300 of these gears are needed a year, each to drive the waist reducer of a robot arm while leaving its middle open for cables. The datum is the reducer's input shoulder, 116 mm across, with six M5 threads on a 102 mm circle and a spigot 84 mm in diameter and 21 mm high. The driving pinion has 24 teeth of module 2 and 20° pressure angle, runs 104 mm off the axis, and spans from 2 mm below the shoulder to 18 mm above it. The gear turns in grease at up to 920 rpm, in both directions, and carries 32 N m rated and 83 N m at peak. The room round it is 169 mm across and ends 21 mm above the shoulder.

The centre distance settles the teeth: 2 × 104/2 − 24 = 80, so the gear is 164 mm across its tips and clears its room by 2.5 mm all round. It is 18 mm wide and ends level with the pinion.

At peak the teeth carry 83/0.08 = 1,040 N. Bending is mild, 1,040/(18 × 2 × 0.43) = 67 MPa. Contact pressure is not: 2.5 × 190 × √(1,040/(18 × 48) × 1.3) is about 590 MPa, too near the limit of soft steel for a drive that reverses all day. Hence 16MnCr5, hobbed and then case-hardened.

Hardening moves the bore, so it is ground afterwards, to 84.04 mm, and centres the gear on the spigot. The teeth are cut 0.1 mm thin for running play. Six counterbores, 10 mm wide and 6 deep, sink the screw heads below the upper face, and leave 12 mm of steel under them.

CAD program (FreeCAD, mm):

```python
"""J1 centre gear."""

import math
import FreeCAD as App
import Part
from FreeCAD import Vector

LEAD_IN = 0.5
SLIP = 0.04
CLEARANCE = {3: 3.4, 4: 4.5, 5: 5.5, 6: 6.6, 8: 9, 10: 11, 12: 13.5, 14: 15.5}
COUNTERBORE = {3: 6.5, 4: 8, 5: 10, 6: 11, 8: 15, 10: 18, 12: 20, 14: 24}
J1_INPUT = [(92, 88), (116, 97), (84, 118), (80, 128)]
J1_MODULE = 2
J1_TEETH = 80
GEAR_WIDE = 18
BACKLASH = 0.1
J1_MOTOR_ANGLE = 165
Z = Vector(0, 0, 1)


def polar(radius, angle, z=0):
    return Vector(radius * math.cos(math.radians(angle)), radius * math.sin(math.radians(angle)), z)


def circle_of(count, diameter, first=0, z=0):
    return [polar(diameter / 2, first + 360 * k / count, z) for k in range(count)]


def gear_sketch(module, teeth):
    """Involute teeth of 20 degrees; the first is centred on x."""
    pitch, pressure = module * teeth / 2, math.radians(20)
    base, tip, root = pitch * math.cos(pressure), pitch + module, pitch - 1.25 * module

    def half_angle(radius):
        roll = math.acos(base / radius)
        return math.degrees((math.pi * module / 2 - BACKLASH) / (2 * pitch) + math.tan(pressure) - pressure - math.tan(roll) + roll)

    edges = []
    for k in range(teeth):
        middle = 360 * k / teeth
        rise = [polar(r, middle - half_angle(r)) for r in (root, pitch, tip)]
        fall = [polar(r, middle + half_angle(r)) for r in (tip, pitch, root)]
        next_foot = polar(root, middle + 360 / teeth - half_angle(root))
        edges += [
            Part.Arc(*rise).toShape(),
            Part.Arc(rise[2], polar(tip, middle), fall[0]).toShape(),
            Part.Arc(*fall).toShape(),
            Part.LineSegment(fall[2], next_foot).toShape(),
        ]
    return Part.Face(Part.Wire(edges))


def gear_section():
    """The half section of the blank: a chamfered bore, and outer cones that break the tips of the teeth."""
    bore = (J1_INPUT[2][0] + SLIP) / 2
    edge = J1_MODULE * (J1_TEETH + 2) / 2 - LEAD_IN
    points = [
        (bore + LEAD_IN, 0),
        (edge, 0),
        (edge + GEAR_WIDE / 2, GEAR_WIDE / 2),
        (edge, GEAR_WIDE),
        (bore + LEAD_IN, GEAR_WIDE),
        (bore, GEAR_WIDE - LEAD_IN),
        (bore, LEAD_IN),
    ]
    points.append(points[0])
    return Part.Face(Part.makePolygon([Vector(r, 0, z) for r, z in points]))


blank = gear_section().revolve(Vector(0, 0, 0), Z, 360)
blank.rotate(Vector(0, 0, 0), Z, 180 / J1_TEETH)  # the seam lies in a gap between teeth

gear = gear_sketch(J1_MODULE, J1_TEETH).extrude(Z * GEAR_WIDE).common(blank)

# Six M5 screws, with their heads sunk
d, grip = 5, 12
for spot in circle_of(6, 102, -J1_MOTOR_ANGLE):
    gear = gear.cut(Part.makeCylinder(CLEARANCE[d] / 2, GEAR_WIDE + 2, spot - Z))
    gear = gear.cut(Part.makeCylinder(COUNTERBORE[d] / 2, GEAR_WIDE - grip + 1, spot + Z * grip))

result = gear
Part.show(result)
```
